A servo motor's rotor core is two packs, each 20 mm long, built from thin steel sheets of one shape. Everything is measured from the shaft's axis.

- Shaft: a knurled seat, 16.08 mm across, with one groove 3 mm wide whose floor lies 6.9 mm from the axis.
- Magnets: ten round each pack, every 36°. Their inner faces are curved to a radius of 13.83 mm and span 32.6°. The core must place them round the circle.
- The magnets of one pack must stand 3° ahead of the other's, which is half the cogging period.
- A ring on each pack's outer end has ten 3 mm holes at radius 12, in line with the magnets' middles.
- Peak torque 3.81 N m over both packs, in both directions.
- Packs must hold together while they are handled.
- 1,600,000 sheets a year, from one tool.

At 1.6 million a year this is work for a progressive die, in 0.5 mm M400-50A. Forty sheets make a pack.

The 3° come from the sheet itself. Its key, which projects 1 mm into the bore, stands 1.5° off a magnet's middle. Turn one pack over and the offset changes sign, so the same groove in the shaft sets the two packs 3° apart.

The core is 27.6 mm across, which leaves 0.03 mm for glue under the magnets. Between two magnets there is 3.4° of arc, about 0.82 mm, and a rib 0.75 mm wide fills it and sets their places.

Five half-sheared pegs, 1.5 mm across, lock each sheet to the next in the die. With pegs in every sheet, the end sheet would lock to the next pack too, and the packs would come out as one endless stick. So in every fortieth sheet, the one that lies at the ring, the tool cuts five plain 1.5 mm holes in place of the pegs; it is the only exception to the common shape. The next sheet's pegs reach 0.25 mm into these holes, half the sheet's thickness, and hold it to its pack. Pegs and holes lie at radius 11.7, so the holes' burrs fall within the ring's holes and don't keep the ring off the pack. If the press fit gave nothing, each key would carry 3.81 / 80 / 0.0075 = 6.4 N. Since the bore is round, the key's flank is only 0.86 mm high, so this acts on 0.43 mm², which makes 15 MPa.

The part in build123d (millimetres):

```python
"""Rotor lamination. Its key lies on +x."""

from build123d import *

SHEET = 0.5
POLES = 10
CORE_D = 27.6
SKEW = 3
CORE_RIB_W, CORE_RIB_H = 0.75, 0.5
CLEATS, CLEAT_D, CLEAT_H, CLEAT_R = 5, 1.5, 0.25, 11.7  # half-sheared pegs that lock each sheet to the next in the die
TAB_W, TAB_H, TAB_PLAY = 3, 1, 0.04  # a key in the bore, half the skew off a pole: the front pack goes on turned over
CORE_SEAT_D = 16
UP = (Align.CENTER, Align.CENTER, Align.MIN)

with BuildPart() as blank:
    with BuildSketch():
        Circle(CORE_D / 2)
        with PolarLocations(CORE_D / 2, POLES, (SKEW + 360 / POLES) / 2):
            Rectangle(2 * CORE_RIB_H, CORE_RIB_W)  # sets the magnets' places
        Circle(CORE_SEAT_D / 2, mode=Mode.SUBTRACT)
        with Locations((CORE_SEAT_D / 2, 0)):
            Rectangle(2 * TAB_H, TAB_W - TAB_PLAY)
    extrude(amount=SHEET)

with BuildPart() as end_lamination:  # every fortieth sheet, at the ring: its holes part one pack from the next in the die
    add(blank.part)
    with PolarLocations(CLEAT_R, CLEATS, SKEW / 2):
        Hole(CLEAT_D / 2)

with BuildPart() as lamination:
    add(blank.part)
    with PolarLocations(CLEAT_R, CLEATS, SKEW / 2):
        Cylinder(CLEAT_D / 2, SHEET + CLEAT_H, align=UP)
        Cylinder(CLEAT_D / 2, CLEAT_H, align=UP, mode=Mode.SUBTRACT)

# the common sheet; the fortieth is end_lamination.part
result = lamination.part
```
